A mast's cross tie is cut in two to let a lifting ram through. A pair of these parts carries the tie's bending past the ram. Sizes are from the ram's axis.

- The ram's barrel is 50 mm in diameter and must slide in from above.
- Steel plates stand on each side, with their inner faces 33 mm from the axis. The half ties butt on their outer faces.
- The half ties are 60 mm high. One of these parts goes level with their top, the other with their bottom.
- The pair carries 2.0 kN m, bending along the mast, and 0.55 kN m fore and aft.
- Rails on a moving carriage pass 38 mm ahead of the axis.
- 240 a year, outdoors.

Bending has to cross a gap that the ram nearly fills, so I carry it round as push and pull in two plates. At 15 mm thick and flush with the tie's top and bottom, they are 45 mm apart on centres. Each then carries 2.0 kN m / 45 mm = 44 kN.

The plate is 66 mm wide, to fit between the side plates. Its hole is 50.6 mm, which lets the barrel through with 0.3 mm all round. What carries the force is a strip ahead of the hole and one behind. The front strip is only 9.7 mm wide, since the plate ends 35 mm ahead of the axis, 3 mm short of the rails. The rear one is 16.7 mm wide.

The front strip is the weaker, at about 190 MPa with both moments acting. S355 takes that. The outline and hole are laser-cut and the edges tumbled before welding.

The model, in build123d:

```python
"""Ram collar."""

from build123d import *

TIE_TUBE = (40, 60, 4)
TIE_U = -TIE_TUBE[0] / 2
SPINE_Y = 33
COLLAR_T, COLLAR_REAR, COLLAR_FRONT = 15, -62, 15  # two of them carry the half ties' bending round the ram
RAM_TUBE = 50

with BuildPart() as collar:
    with BuildSketch():
        with Locations((COLLAR_REAR - TIE_U, 0)):
            RectangleRounded(COLLAR_FRONT - COLLAR_REAR, 2 * SPINE_Y, 4, align=(Align.MIN, Align.CENTER))
    extrude(amount=COLLAR_T)
    Hole((RAM_TUBE + 0.6) / 2)

result = collar.part
```
